This plate carries every part of a three-pole fuse disconnector on a switchboard wall. Sizes are from the centre of its fixings: x right, y up, z off the wall.
- Four M8 bolts on 230 x 330.
- Nine insulators, feet 66 x 40, seated at z = 13; x = 0 and ±85, y = 133, 34 and −100. Each has two M6 screws at ±25 in x, reaching 9.4 behind the seat.
- Live screw heads, 10 across, face the wall at each insulator, 8 above and below its centre. They must be reachable from behind.
- Two shaft brackets: M6 at x = ±110, y = 63 and 89. The right one brings a 38 N m couple.
- Two 3 mm cranks at x = ±42.5 swing about y = 76, z = 56, with a tail radius of 50.2. Closed, they stop against the plate at y = 64, with 0.86 kN.
- M8 earth point at (110, −137); spare M6 clearance holes at y = −137, x = −110, −60, ±25 and 60.
- Indoors; 10,000 a year.

The seats lie 13 mm off the wall and screws come through them, so the plate becomes a shallow tray, 252 x 353 x 13 mm, standing on its own rim. The longest screws still clear the wall by 3.6 mm.

I press it from 2.5 mm S355 and zinc plate it; the volume pays for a draw tool. Three lengthwise grooves, 26 wide and 5 deep, stiffen the face under the rows of insulators. Slots 13.5 wide in their floors keep earthed steel from facing the 10 mm live screw heads, and let a screwdriver reach them.

The sheet is too thin for good M6 threads, so 22 holes of 8.7 mm take self-clinching nuts, and one of 10.5 takes the M8 earth nut. Their edges stay square for the nuts to bite. The other openings and the rim have 0.3 mm edge breaks.

Two windows, 22.5 x 52 mm, let the crank tails through, and their lower edges at y = 64 are the closed stops.

CAD program (build123d, mm):

```python
"""Base plate."""

from math import radians, tan
from build123d import *

PITCH = 85
POLES = (-PITCH, 0, PITCH)
DRIVES = (-PITCH / 2, PITCH / 2)  # cranks and links lie between the poles
SIDES = (-1, 1)
TOP_ROW, MIDDLE_ROW, BOTTOM_ROW, SPARE_ROW = 133, 34, -100, -137
ROWS = (TOP_ROW, MIDDLE_ROW, BOTTOM_ROW)
SHAFT_Y = 76
M6_CLEAR = 6.6
PRESS_NUT_HOLE = 8.7  # self-clinching nuts behind the base
BASE_W, BASE_L, BASE_CORNER, RIM_R = 252, 353, 16, 6
BASE_H, BASE_T, GROOVE_DEPTH = 13, 2.5, 5
EDGE_BREAK = 0.3  # coined on both sides of the rim and the openings
MOUNT_X, MOUNT_Y, MOUNT_D = 230, 330, 9  # for M8 bolts, tightened to 8 N m at most: the plate stands off the wall
GROOVE_W, GROOVE_L, GROOVE_R = 26, 327, 2
SLOT_W, SLOTS = 13.5, ((101, 155), (2, 56), (-155, -80))  # they keep the base away from the live screws
WINDOW_W, WINDOW, WINDOW_R = 22.5, (64, 116), 3
EARTH_HOLE = 10.5
EAR_PITCH = 50
BRACKET_SCREW_X = 110
BRACKET_SCREW_PITCH = 26
NUT_PLACES = [(x + side * EAR_PITCH / 2, y) for y in ROWS for x in POLES for side in SIDES]
*SPARE_PLACES, EARTH_PLACE = [(x + side * EAR_PITCH / 2, SPARE_ROW) for x in POLES for side in SIDES]
BRACKET_PLACES = [(side * BRACKET_SCREW_X, SHAFT_Y + end * BRACKET_SCREW_PITCH / 2) for side in SIDES for end in SIDES]


def tray(inset):
    """All that lies behind the base plate's front face (inset 0) or its back face (inset BASE_T)."""
    with BuildPart() as form:
        with BuildSketch():
            RectangleRounded(BASE_W - 2 * inset, BASE_L - 2 * inset, BASE_CORNER - inset)
        extrude(amount=BASE_H - inset)
        fillet(form.edges().group_by(Axis.Z)[-1], RIM_R - inset)
        spread = 2 * inset * tan(radians(22.5))
        with BuildSketch(Plane.XY.offset(BASE_H - inset)):
            with GridLocations(PITCH, 0, 3, 1):
                SlotOverall(GROOVE_L + spread, GROOVE_W + spread, rotation=90)
        extrude(amount=-GROOVE_DEPTH, taper=45, mode=Mode.SUBTRACT)
        floors = form.faces().filter_by(Plane.XY).group_by(Axis.Z)[1]
        fillet(floors.edges(), GROOVE_R + inset)
        face = form.faces().filter_by(Plane.XY).sort_by(Axis.Z)[-1]
        fillet(face.inner_wires().edges(), GROOVE_R + BASE_T - inset)
    return form.part


def clinch_holes():
    """Their edges stay square, for the nuts to bite."""
    with BuildSketch() as holes:
        with Locations(NUT_PLACES + BRACKET_PLACES):
            Circle(PRESS_NUT_HOLE / 2)
        with Locations(EARTH_PLACE):
            Circle(EARTH_HOLE / 2)
    return holes.sketch


def base_openings():
    with BuildSketch() as openings:
        with GridLocations(MOUNT_X, MOUNT_Y, 2, 2):
            Circle(MOUNT_D / 2)
        with Locations(SPARE_PLACES):
            Circle(M6_CLEAR / 2)
        for low, high in SLOTS:
            with Locations([(x, (low + high) / 2) for x in POLES]):
                RectangleRounded(SLOT_W, high - low, WINDOW_R)
        with Locations([(x, sum(WINDOW) / 2) for x in DRIVES]):
            RectangleRounded(WINDOW_W, WINDOW[1] - WINDOW[0], WINDOW_R)
    return openings.sketch


with BuildPart() as base:
    add(tray(0))
    add(tray(BASE_T), mode=Mode.SUBTRACT)
    extrude(base_openings(), BASE_H, dir=(0, 0, 1), mode=Mode.SUBTRACT)
    chamfer(base.edges(Select.NEW) + base.faces().sort_by(Axis.Z)[0].edges(), EDGE_BREAK)
    extrude(clinch_holes(), BASE_H, dir=(0, 0, 1), mode=Mode.SUBTRACT)

result = base.part
```
